Behind a robot's base, this box joins the cabinet's two plugs to the robot's harness, whose thickest cable is 12 mm; 300 are needed a year, for a cleanroom that is wiped down. It bolts to an upright pad, 224 mm wide and 90 mm high from the floor. The box's middle is 64 mm above the floor, and from that middle there are M8 threads 80 mm to either side at 36 mm below and 10 mm above, a 58 mm harness entry 19 mm below with an M8 thread 37 mm to either side for its flange, 96 mm wide, 64 mm high, 14 mm thick and bored 50 mm, and M6 earth threads 64 mm to either side, 14 mm below. The lid, 220 × 120 mm and centred on the same middle, carries the sockets, which reach 7 mm into the box, and is held on a flat gasket by four M5 screws 101 mm sideways and 51 mm up or down.

Depth matters most, because stiff cables must turn from a central entry to sockets set off to its sides. At 150 mm, with an 8 mm floor, the sockets' 7 mm and the entry's 14 mm flange taken off, 121 mm stay free: ten diameters of the thickest cable.

A sand casting in A356 suits 300 a year and brings the lid's screw posts with it, as thickened corners of the 6 mm wall. The sides open toward the lid at 1.2°, so the pattern draws without a loose core.

Floor and rim are cast 2 mm proud and milled, one to lie flat on the pad and the other to press the gasket evenly. The 120 mm height leaves 4 mm above the floor. The entry hole is 52 mm, and the earth screws pass through the floor straight into the base.

The cast wall alone would give the entry's flange no room below: the flange's edge lies 51 mm under the middle and the wall's inside, at the box's floor, 51.03 mm, which leaves nothing for casting tolerance or a fillet. So that wall is milled back to 52 mm under the middle, over a width of 100 mm and right down to the box's floor, with a long cutter that reaches 142 mm in from the lid's side. The flange has 1 mm free, and 5 mm of wall stay.

The model, in CadQuery:

```python
"""Junction box. The origin is the box's middle on the pad's face; z runs level from there to the lid, and y is up."""

import math
import cadquery as cq

LEAD_IN = 1
PITCH = {3: 0.5, 4: 0.7, 5: 0.8, 6: 1, 8: 1.25, 10: 1.5, 12: 1.75, 16: 2}
CLEAR = {3: 3.4, 4: 4.5, 5: 5.5, 6: 6.6, 8: 9, 10: 11, 12: 13.5, 16: 17.5}
DRILL_POINT = 140
CONDUIT_D = 50
CLAMP_SCREWS = [(0, -37), (0, 37)]


def corners(x, y):
    return [(x, y), (-x, y), (-x, -y), (x, -y)]


BOX_ENTRY_Z = 45
BOX_PAD_Z = 64
JUNCTION_ENTRY = [(0, BOX_ENTRY_Z - BOX_PAD_Z)]
JUNCTION_SCREWS = [(x, y) for x in (-80, 80) for y in (-36, 10)] + [(y, JUNCTION_ENTRY[0][1]) for _, y in CLAMP_SCREWS]
BASE_EARTH = [(-64, -14), (64, -14)]
BOX_X, BOX_Y, BOX_HEIGHT = 110, 60, 150  # half length, half width, height
BOX_WALL, BOX_FLOOR, BOX_DRAFT = 6, 8, 1.2
LID_SCREW, LID_SCREW_DEPTH = 5, 14
# Milled out of the lower wall from the lid's side, for the entry's flange, which reaches 51 under the middle; the ends slope where the cutter leaves the wall
ENTRY_ROOM = [(-70, -47), (-50, -52), (50, -52), (70, -47)]


def box_taper(depth):
    return depth * math.tan(math.radians(BOX_DRAFT))


def box_outside(z):
    t = box_taper(BOX_HEIGHT - z)
    sketch = cq.Sketch().rect(2 * (BOX_X - t), 2 * (BOX_Y - t)).vertices().fillet(12 - t)
    return sketch.moved(cq.Location(cq.Vector(0, 0, z)))


def box_mouth(z):
    inset = BOX_WALL + box_taper(BOX_HEIGHT - z)
    x, y, corner = BOX_X - inset, BOX_Y - inset, 16
    points = [(sx * u, sy * v) for sx, sy in corners(1, 1) for u, v in [(x, y - corner), (x - corner, y)][::sx * sy]]
    sketch = cq.Sketch().polygon([*points, points[0]]).vertices().fillet(6)
    return sketch.moved(cq.Location(cq.Vector(0, 0, z)))


def lid_screw_hole():
    """A tapped hole's cutter, with its mouth at the origin."""
    pitch = PITCH[LID_SCREW]
    r = LID_SCREW / 2
    drill_r = round(LID_SCREW - pitch + 0.01, 1) / 2
    depth = LID_SCREW_DEPTH + 3 * pitch
    tip = depth + drill_r / math.tan(math.radians(DRILL_POINT / 2))
    return (
        cq.Workplane("XZ")
        .polyline([(0, -tip), (drill_r, -depth), (drill_r, -LID_SCREW_DEPTH), (r, -LID_SCREW_DEPTH), (r, LEAD_IN), (0, LEAD_IN)])
        .close()
        .revolve(360, (0, 0, 0), (0, 1, 0))
        .val()
    )


def floor_holes(at, d):
    return cq.Workplane("XY").pushPoints(at).circle(d / 2).extrude(BOX_FLOOR + 1)


def make_junction_box():
    outside = cq.Workplane("XY").placeSketch(box_outside(0), box_outside(BOX_HEIGHT)).loft(ruled=True)
    inside = cq.Workplane("XY").placeSketch(box_mouth(BOX_FLOOR), box_mouth(BOX_HEIGHT)).loft(ruled=True)
    box = outside.cut(inside)

    # lid screws
    screw_hole = lid_screw_hole()
    lid_screws = (
        cq.Workplane("XY", origin=(0, 0, BOX_HEIGHT))
        .pushPoints(corners(BOX_X - 9, BOX_Y - 9))
        .eachpoint(lambda loc: screw_hole.moved(loc), True)
    )
    for cutter in lid_screws.vals():
        box = box.cut(cq.Workplane(obj=cutter))

    # screws, earth screws and harness entry
    box = (
        box.cut(floor_holes(JUNCTION_SCREWS, CLEAR[8]))
        .cut(floor_holes(BASE_EARTH, CLEAR[6]))
        .cut(floor_holes(JUNCTION_ENTRY, CONDUIT_D + 2))
    )

    room = cq.Workplane("XY", origin=(0, 0, BOX_FLOOR)).polyline(ENTRY_ROOM).close().extrude(BOX_HEIGHT - BOX_FLOOR)
    return box.cut(room)


result = make_junction_box()
```
